We need 600,000 propellers a year for a mini quadcopter, to turn anticlockwise as seen from above. Each goes on a motor shaft 0.8 mm in diameter that stands 5 mm out of the motor's front face, and the user must be able to pull it off and push on a new one. The motor's housing reaches 1.2 mm above that face. Full throttle is about 37,000 rpm, with 0.64 mN·m and 16 g of thrust. When the craft is packed, the blades lie across it: the next propeller's shaft is then 44 mm away in line, another's is 14 mm to one side, and a roof between the two in line rises to 4.4 mm above the motor's face midway and falls to about 3 mm at 12 mm from either shaft. A second kind turns the other way, and users must not mix them up: each arm bears raised pips on its underside, one for this kind and two for the other. Blades will hit walls and furniture.

Strikes decide the material: PP bends where a stiffer plastic would snap. It is injection moulded, with the gate's scar sunk in a dimple on top of the hub.

Two blades in one line, 40 mm over the tips, leave about 4 mm between packed propellers. The hub is 3.5 mm across and starts 2 mm above the motor's face, clear of the housing. Its blind bore is 0.77 mm, a press of 0.03 mm on the shaft, and the shaft's end stops it at 3 mm, so every propeller sits at the same height.

The blades are widest at 9 mm radius, with a 7.9 mm chord. Their slope falls from about 27° near the hub to 12° at 17 mm, since the outer part moves faster. They are about 0.9 mm thick over most of their length so that the mould fills, and thin to 0.5 mm at the tip. A 0.2 mm fillet blends them into the hub. One raised pip on each blade marks the hand.

The model, in CadQuery:

```python
"""Propeller A. Turns anticlockwise, seen from above. Heights are from the ground under the craft: the motor's face is at z = 27."""

import cadquery as cq

GAP = 0.1  # a small step, for the tapers of hub, dimple and pips and for the pips' height
LEAD_IN = 0.3
CAN_TOP = 27
SHAFT_OUT = 5
HUB_D, HUB_BOTTOM, HEIGHT = 3.5, 29, 35
HUB_BAND = (31.3, 34.3)  # the hub is straight where the blades join it
HUB_BORE, HUB_BORE_TOP = 0.77, CAN_TOP + SHAFT_OUT  # pressed on until the shaft's end stops it, and pulled off to change it
BLADE_EDGE = 0.45
BLADE = [
    (1, (1.1, 33.8), (-1.1, 32), 1.1),
    (3, (1.9, 33.8), (-2.2, 31.7), 1),
    (6, (2.9, 33.9), (-3.7, 31.4), 1),
    (9, (3.3, 33.9), (-4.2, 31.4), 0.9),
    (13, (3, 33.8), (-3.7, 31.9), 0.9),
    (17, (2.1, 33.6), (-2.5, 32.6), 0.8),
    (19, (1.3, 33.4), (-1.4, 33), 0.7),
    (20, (0.5, 33.3), (-0.5, 33.2), 0.5),
]
CAMBER = 0.04  # of the chord
BLADE_BLEND = 0.2  # into the hub
HUB_DIMPLE = (1.8, 0.15)  # sinks the gate's scar
PIPS, PIP_D, PIP_H, PIP_PITCH, PIP_R = {1: 1, -1: 2}, 1.2, 0.25, 1.6, 4.5


def camber_line(row, lift=0.0, bulge=0.0):
    """Trailing edge, middle and leading edge of one blade section, raised by lift, the middle by bulge."""
    r, lead, trail, _ = row
    a, b = cq.Vector(r, *trail), cq.Vector(r, *lead)
    return [
        a + cq.Vector(0, 0, lift),
        (a + b) * 0.5 + cq.Vector(0, 0, CAMBER * (b - a).Length + bulge),
        b + cq.Vector(0, 0, lift),
    ]


def blade_section(row):
    upper, lower = (camber_line(row, way * BLADE_EDGE / 2, way * row[3] / 2) for way in (1, -1))
    return cq.Wire.assembleEdges([
        cq.Edge.makeSpline(upper, parameters=[0, 1, 2]),
        cq.Edge.makeLine(upper[2], lower[2]),
        cq.Edge.makeSpline(lower[::-1], parameters=[0, 1, 2]),
        cq.Edge.makeLine(lower[0], upper[0]),
    ])


def propeller_body():
    """Hub and blades, to turn anticlockwise as seen from above."""
    blade = cq.Solid.makeLoft([blade_section(row) for row in BLADE])
    hub = (
        cq.Workplane("XZ")
        .polyline([
            (0, HUB_BORE_TOP),
            (HUB_BORE / 2, HUB_BORE_TOP),
            (HUB_BORE / 2, HUB_BOTTOM + LEAD_IN),
            (HUB_BORE / 2 + LEAD_IN, HUB_BOTTOM),
            (HUB_D / 2 - GAP / 2, HUB_BOTTOM),
            *((HUB_D / 2, z) for z in HUB_BAND),
            (HUB_D / 2 - GAP / 2, HEIGHT),
            (0, HEIGHT),
        ])
        .close()
        .revolve(360, (0, 0, 0), (0, 1, 0))
        .edges(">Z")
        .fillet(0.5)
    )
    dimple = cq.Solid.makeCone(
        HUB_DIMPLE[0] / 2 - GAP, HUB_DIMPLE[0] / 2, HUB_DIMPLE[1], pnt=cq.Vector(0, 0, HEIGHT - HUB_DIMPLE[1])
    )
    return (
        hub.cut(dimple)
        .union(blade)
        .union(blade.rotate(cq.Vector(0, 0, 0), cq.Vector(0, 0, 1), 180))
        .edges()
        .filter(lambda e: e.geomType() == "BSPLINE" and abs(e.Center().x) < HUB_D / 2)
        .fillet(BLADE_BLEND)
    )


hand = 1

part = propeller_body()
middle = camber_line(BLADE[2])[1]
for k in range(PIPS[hand]):
    for way in (-1, 1):
        part = part.union(
            cq.Solid.makeCone(
                PIP_D / 2,
                PIP_D / 2 - GAP,
                BLADE[2][3] / 2 + PIP_H + GAP,
                pnt=cq.Vector(way * (PIP_R + k * PIP_PITCH), way * middle.y, middle.z),
            )
        )
if hand < 0:
    part = part.mirror("XZ")

result = part
```
